A delivery robot's glossy white body is bonded from sections, and this one is an upper corner: pillar and roof edge. Measure along, out and up from the floor at the robot's centre. It meets the roof section at 185 mm along and the wheel-arch section at 335 mm up; both joints must vanish under paint.

One M5 screw fixes it to the frame, 240 along and 462 up, on a standoff whose face is 197 out. A 3 mm side panel, its outer face 227 out at the lower joint and curving in to 217 at the top, and a 3 mm end panel close the openings beside it. They lift off by hand without tools and lie set back in a white frame: the skin stands 11 to 13 mm proud of the side panel, and less of the end panel. Above the end panel, from about 470 up, a 3 mm cowl is bonded in for good. The rim of the load bay seals on the roof at 545 up. It carries no driving load, only hands and its own weight, in sun and rain. Twenty a year, for two diagonally opposite corners, with no mould budget.

With no money for moulds, the doubly curved corner is sintered in PA12, then bonded, filled, sanded and painted with its neighbours. The skin is 2.5 mm thick where it is flat, and up to about 3.5 mm round the edges. At each joint it thickens to a rib, which gives the glue a broad face.

Sections that slip while the glue sets would show under gloss paint, so pegs locate them. Two tapered 5 mm pegs point into the roof section. The lower joint has two sockets, one round and one a slot, so that print tolerance can't make them fight.

The panels lie on a 10 mm ledge, 3 mm behind their outer faces, and the white frame leads down to them from the skin. Two pockets hold 12 mm magnets, one for each panel. Round each is a shallow 22 mm recess, so the steel disc on the panel still finds its place 3 mm off centre.

The frame screw sits in a 26 mm lug with a 5 mm floor, behind the side panel and out of sight. Its 6.6 mm hole allows for a welded frame.

The part in CadQuery (millimetres):

```python
"""Shoulder A."""

import math
import cadquery as cq

AXLE_X, HUB_Z, WHEEL_Y = 380, 90, 230  # wheelbase 760, track 460
TYRE_W = 50
SHELL, WALL, HEM_Z, ROOF_Z = 2.5, 3, 35, 545
NOSE_X, WAIST_Z, NOSE_LEAN, NOSE_CROWN, BUMPER_TUCK = 509, 200, 3, 10, 13
COWL_X, COWL_Z, COWL_SLOPE, CROWN_Z = 458, 480, 36, 550
SIDE_Y, TUMBLEHOME, SILL_TUCK = 240, 8, 8
BROW_BLEND, ROOF_BLEND, PILLAR_BLEND, CANT_BLEND = 32, 53, 68, 96
LIP_Y, LIP_LEAN, FLANK_SLOPE, ARCH_R, ARCH_BEVEL = 258, 4, 0.36, 107, 5
FENDER_X, FENDER_Z, FENDER_UP, FENDER_DOWN, FENDER_SWEEP, FENDER_EDGE, FENDER_BLEND = 535, 128, 158, 220, 0.42, 26, 30
SEAM_X, SEAM_Z = 185, 335  # the body is bonded from sections that fit the sintering chamber
PEG_D, PEG_L, PEG_SLOT = 5, 6, 1  # two tapered pegs locate each seam, one in a round socket and one in a slot
PILLAR_PEGS = [(425, 220, SEAM_Z), (470, 190, SEAM_Z)]
ROOF_PEGS = [(SEAM_X, 182, 529), (SEAM_X, 214, 498)]
SIDE_WINDOW = [(235, 66, 2), (235, 200, 50), (403, 297, 35), (403, 410, 50), (305, 481, 70)]  # x, z, radius
END_WINDOW = [(105, 205, 60), (169, 240, 38), (179, 430, 0)]  # y, z, radius
COWL_PLAN = [(320, 112, 0), (336, 156, 40), (392, 175, 80), (560, 235, 0)]  # x, y, radius
ROOF_HOLE = [(400, 104, 0), (227.5, 104, 6), (227.5, 162.5, 8)]
LEDGE = 10
LEDGE_T = 3
PANEL_T = 3
PANEL_Y, PANEL_ROLL_Z, PANEL_ROLL_R = 227, 330, 1150
FACE_X, FACE_Z, FACE_HALF, BROW_Z, BROW_R, SEAM_SLOPE, SEAM_RUN, COWL_R, COWL_END = 488, 205, 175, 440, 50, 40, 49, 300, 13
MAGNET_D = 12
MAGNET_T = 3
STRIKER_T = 1
STRIKER_ROOM = 22
SIDE_MAGNET, END_MAGNET = (285, 462), (157, 400)
LUG_Z, LUG_STANDOFF, LUG_D, LUG_FLOOR = 462, 12, 26, 5  # the upper M5 lug into the post
TUBE = 20
POST_X = 240
POST_Y = 175
TOP_Z = 486
SHELL_HOLE = 6.6
PLATE_T = 3
ROOF_PLATE_Z = TOP_Z + TUBE / 2
ROOF_PLATE_TOP = ROOF_PLATE_Z + PLATE_T
LUG_Y = POST_Y + TUBE / 2 + LUG_STANDOFF


def sin(degrees):
    return math.sin(math.radians(degrees))


def cos(degrees):
    return math.cos(math.radians(degrees))


def tan(degrees):
    return math.tan(math.radians(degrees))


def corners(points):
    """Each corner of a polygon: its place, its radius, and the ways back and on."""
    spots = [cq.Vector(p[0], p[1]) for p in points]
    for k, p in enumerate(points):
        yield spots[k], (p[2] if len(p) > 2 else 0), (spots[k - 1] - spots[k]).normalized(), (spots[(k + 1) % len(spots)] - spots[k]).normalized()


def outline(plane, points, offset=0):
    """A closed wire through corners (u, v) or (u, v, radius)."""
    sketch, end = cq.Workplane(plane).workplane(offset=offset), None
    for at, r, back, on in corners(points):
        half = back.getAngle(on) / 2
        run = r / math.tan(half)
        start = at + back * run
        if end is None:
            sketch = sketch.moveTo(start.x, start.y)
        elif (start - end).Length > 1e-4:
            sketch = sketch.lineTo(start.x, start.y)
        end = at + on * run
        if r:
            middle = at + (back + on).normalized() * (r / math.sin(half) - r)
            sketch = sketch.threePointArc((middle.x, middle.y), (end.x, end.y))
    return sketch.close()


def grown(points, by):
    """The polygon with every side moved outward."""
    turn = math.copysign(1, sum(a[0] * b[1] - a[1] * b[0] for a, b in zip(points, points[1:] + points[:1])))
    out = []
    for at, r, back, on in corners(points):
        first, second = cq.Vector(-back.y, back.x) * turn, cq.Vector(on.y, -on.x) * turn
        spot = at + (first + second) * (by / (1 + first.dot(second)))
        out.append((spot.x, spot.y, max(r + by * math.copysign(1, on.cross(back).z * turn), 0.5) if r else 0))
    return out


def twin_u(half):
    """A polygon from its half on the side u > 0."""
    return [*half, *((-p[0], *p[1:]) for p in reversed(half) if p[0])]


def twin_v(half):
    """A polygon from its half on the side v > 0."""
    return [*half, *((p[0], -p[1], *p[2:]) for p in reversed(half) if p[1])]


def prism(plane, points, low, high):
    """Extrudes a sketch between two heights over its plane."""
    return outline(plane, points, low).extrude(high - low)


def blend(*sections):
    """A ruled loft through outlines."""
    return cq.Workplane(obj=cq.Solid.makeLoft([section.val() for section in sections], True))


def block(x0, x1, y0, y1, z0, z1):
    return cq.Workplane("XY", origin=(x0, y0, z0)).box(x1 - x0, y1 - y0, z1 - z0, centered=False)


def boss(plane, d, low, high):
    return cq.Workplane(plane).workplane(offset=low).circle(d / 2).extrude(high - low)


def rounded_off(a, b, size):
    """Two faces, given as distances, that meet in a rounded edge."""
    return max(a, b) + max(size - abs(a - b), 0) ** 2 / (4 * size)


def off_skin(x, y, z):
    """How far a point of the quarter x, y > 0 lies outside the body's skin."""
    crowned = x + NOSE_CROWN * (y / FACE_HALF) ** 2
    nose = crowned - NOSE_X + tan(NOSE_LEAN) * (z - WAIST_Z) + BUMPER_TUCK * (max(WAIST_Z - z, 0) / 100) ** 2
    cowl = (crowned - COWL_X) * sin(COWL_SLOPE) + (z - COWL_Z) * cos(COWL_SLOPE)
    side = y - SIDE_Y + TUMBLEHOME * (max(z - WAIST_Z, 0) / (COWL_Z - WAIST_Z)) ** 2 + SILL_TUCK * (max(75 - z, 0) / 40) ** 2
    profile = rounded_off(nose, rounded_off(cowl, z - CROWN_Z, ROOF_BLEND), BROW_BLEND)
    cabin = rounded_off(profile, side, PILLAR_BLEND + (CANT_BLEND - PILLAR_BLEND) * (z / CROWN_Z) ** 2)
    from_arch = math.hypot(x - AXLE_X, max(z - HUB_Z, 0)) - ARCH_R - ARCH_BEVEL
    flank = y - LIP_Y - tan(LIP_LEAN) * (z - HUB_Z) + FLANK_SLOPE * rounded_off(from_arch, 0, 24)
    reach, ahead = FENDER_X - AXLE_X, max(x - AXLE_X + FENDER_SWEEP * rounded_off(WHEEL_Y - TYRE_W / 2 - y, 0, 60), 0)
    front = math.hypot(ahead, (z - FENDER_Z) * reach / (FENDER_UP if z > FENDER_Z else FENDER_DOWN)) - reach
    return -rounded_off(-cabin, -rounded_off(flank, front, FENDER_EDGE), FENDER_BLEND)


def waterline(z, inset):
    """The quarter's level section: a spline across the nose, round the corner and along the side."""
    def meet(x, y, angle):
        near, far = 0, 400
        for _ in range(22):
            run = (near + far) / 2
            near, far = (run, far) if off_skin(x + run * cos(angle), y + run * sin(angle), z) < -inset else (near, run)
        return cq.Vector(x + run * cos(angle), y + run * sin(angle), z)

    eye_x, eye_y = meet(250, 100, 0).x - 85, meet(100, 0, 90).y - 85
    points = [*(meet(eye_x, eye_y * k / 6, 0) for k in range(6)), *(meet(eye_x, eye_y, 7.5 * k) for k in range(12)),
              *(meet(eye_x * (1 - k / 18 * (0.6 + 0.4 * k / 18)), eye_y, 90) for k in range(19))]
    ends = [cq.Vector(0, (points[1] - points[0]).Length, 0), cq.Vector(-(points[-1] - points[-2]).Length, 0, 0)]
    spline = cq.Edge.makeSpline(points, tangents=ends, parameters=[float(k) for k in range(len(points))], scale=False)
    middle = cq.Vector(0, 0, z)
    return cq.Wire.assembleEdges([spline, cq.Edge.makeLine(points[-1], middle), cq.Edge.makeLine(middle, points[0])])


def skin(inset):
    """The quarter as one solid, lofted through waterlines that close up toward the roof."""
    hem, knee, top, steps = HEM_Z - inset, 425, ROOF_Z - inset, 13
    levels = [hem + (knee - hem) * k / 26 for k in range(26)] + [knee + (top - knee) * sin(80 * k / steps) / sin(80) for k in range(steps + 1)]
    return cq.Workplane(obj=cq.Solid.makeLoft([waterline(z, inset) for z in levels]))


def inside_side_panel(depth):
    """All that lies deeper than that behind the side panel's face."""
    y, lean = PANEL_Y - depth, 12
    run = (PANEL_ROLL_R - depth) * tan(lean / 2)
    return prism("YZ", [(0, 0), (y, 0), (y, PANEL_ROLL_Z + run, PANEL_ROLL_R - depth), (y - 200 * sin(lean), PANEL_ROLL_Z + run + 200 * cos(lean)), (0, 700)], -600, 600)


def side_seat(x, z):
    """A frame on the back of the right side panel, looking out."""
    lean = math.degrees(math.asin(max(z - PANEL_ROLL_Z, 0) / (PANEL_ROLL_R - PANEL_T)))
    return cq.Plane((x, PANEL_Y - PANEL_ROLL_R + (PANEL_ROLL_R - PANEL_T) * cos(lean), z), (1, 0, 0), (0, cos(lean), sin(lean)))


FACE = cq.Plane((FACE_X + FACE_Z * tan(NOSE_LEAN), 0, 0), (0, 1, 0), (cos(NOSE_LEAN), 0, sin(NOSE_LEAN)))  # the end panel's flat, at the rear
BROW, UP_COWL = cq.Vector(FACE_X - (BROW_Z - FACE_Z) * tan(NOSE_LEAN), 0, BROW_Z), cq.Vector(-cos(SEAM_SLOPE), 0, sin(SEAM_SLOPE))


def end_profile(depth):
    """The side view of all that lies deeper than that behind end panel and cowl."""
    knee = BROW + UP_COWL * (SEAM_RUN + COWL_R * tan((SEAM_SLOPE - COWL_END) / 2))
    return grown([(FACE.origin.x, 0), (BROW.x, BROW.z, BROW_R), (knee.x, knee.z, COWL_R), (knee.x - 200 * cos(COWL_END), knee.z + 200 * sin(COWL_END)), (100, 0)], -depth)


def inside_end_panel(depth):
    return prism("XZ", end_profile(depth), -300, 300)


def end_seat(y, z):
    return cq.Plane(FACE.toWorldCoords((y, z, -PANEL_T)), (0, 1, 0), FACE.zDir)


def end_window(by, depth):
    """The room of end panel and cowl, grown by so much, from that depth outward."""
    return (
        prism(FACE, grown(twin_u([*END_WINDOW, (END_WINDOW[-1][0], 640)]), by), -260, 60)
        .intersect(prism("XY", grown(twin_v(COWL_PLAN), by), 100, 600))
        .intersect(block(0, 600, -FACE_HALF - by, FACE_HALF + by, 100, 600))
        .cut(inside_end_panel(depth))
    )


def end_bevel():
    """The white frame's slope down to end panel and cowl."""
    window, rise = twin_u(END_WINDOW), 36
    foot = block(400, 600, -20, 260, 120, BROW_Z - 45).cut(
        blend(outline(FACE, window), outline(FACE, grown(window, rise * 0.7), rise))
    )
    return (
        block(300, 540, -10, FACE_HALF + rise * 0.7, 160, 590)
        .cut(blend(outline("XZ", end_profile(0), -FACE_HALF), outline("XZ", end_profile(-rise), -FACE_HALF - rise * 0.7)))
        .cut(inside_end_panel(0))
        .cut(foot)
        .intersect(prism("XY", twin_v(COWL_PLAN), 100, 600))
    )


window = twin_u(SIDE_WINDOW)
seats = [side_seat(*SIDE_MAGNET), end_seat(*END_MAGNET)]
lug = cq.Plane((POST_X, 0, LUG_Z), (1, 0, 0), (0, 1, 0))

# the frames of the windows, and a rib at each bonded seam
down_to_hem = [(x, z if z > HUB_Z else 0, r) for x, z, r in window]
frames = (
    blend(*(outline("XZ", grown(down_to_hem, by), -y) for y, by in ((190, LEDGE + 2), (PANEL_Y + 14, LEDGE + 2), (PANEL_Y + 44, LEDGE + 20))))
    .cut(inside_side_panel(PANEL_T + LEDGE_T))
    .union(end_window(LEDGE + 4, PANEL_T + LEDGE_T))
    .union(prism("XY", [(400, 222), (478, 168), (520, 168), (520, 260), (400, 260)], SEAM_Z - WALL, SEAM_Z + WALL))
    .union(prism("YZ", [(212, 484), (250, 484), (250, 560), (163, 560), (163, 536)], SEAM_X - WALL, SEAM_X + WALL))
    .union(block(POST_X - 4, POST_X + 4, LUG_Y, 250, LUG_Z, 560))  # gusset of the upper lug
)

openings = (
    prism("XZ", window, -280, -190)
    .union(blend(outline("XZ", window, -PANEL_Y), outline("XZ", grown(window, 24), -PANEL_Y - 40)))
    .cut(inside_side_panel(PANEL_T))
    .union(prism("XZ", grown(window, -LEDGE), -250, -190))
    .union(end_window(0, PANEL_T))
    .union(end_bevel())
    .union(end_window(-LEDGE, 20))
    .union(prism("XY", twin_v([*ROOF_HOLE, (-20, ROOF_HOLE[-1][1])]), ROOF_PLATE_TOP, 560))
)

lugs = boss(lug, LUG_D, LUG_Y, side_seat(POST_X, LUG_Z + LUG_D / 2).origin.y - 0.4).union(
    block(POST_X - 8, POST_X + 8, LUG_Y, LUG_Y + 15.5, LUG_Z, LUG_Z + 34)
)
pockets = boss(lug, SHELL_HOLE, POST_Y, PANEL_Y).union(boss(lug, 13, LUG_Y + LUG_FLOOR, PANEL_Y))
for seat in seats:
    lugs = lugs.union(boss(seat, STRIKER_ROOM + 6, -7, -0.4))
    pockets = pockets.union(boss(seat, MAGNET_D + 0.2, -MAGNET_T - STRIKER_T, 0)).union(boss(seat, STRIKER_ROOM, -STRIKER_T, 1))

section = (
    skin(0)
    .cut(skin(SHELL).cut(frames))
    .cut(openings)
    .union(lugs)
    .cut(pockets)
    .intersect(block(SEAM_X, 600, -1, 300, SEAM_Z, 600))
)

# two tapered pegs that stand on the roof seam
for spot in ROOF_PEGS:
    section = section.union(
        cq.Workplane("XY", origin=spot)
        .polyline([(1, 0), (1, PEG_D / 2), (2 - PEG_L, PEG_D / 2), (-PEG_L, (PEG_D - 1.5) / 2), (-PEG_L, 0)])
        .close()
        .revolve(360, (0, 0, 0), (1, 0, 0))
    )

# the sockets in the pillar seam; the second socket is a slot in line with the first
d, length = PEG_D + 0.3, PEG_L + 1
first, second = (cq.Vector(*spot) for spot in PILLAR_PEGS)
socket = (
    cq.Workplane("XZ", origin=PILLAR_PEGS[0])
    .polyline([(0, -1), (d / 2, -1), (d / 2, length - 2), ((d - 0.5) / 2, length), (0, length)])
    .close()
    .revolve(360, (0, 0, 0), (0, 1, 0))
)
slot = (
    cq.Workplane(cq.Plane(second, first - second, (0, 0, 1)))
    .workplane(offset=-1)
    .slot2D(d + PEG_SLOT, d)
    .extrude(length + 1)
)

result = section.cut(socket).cut(slot)
```
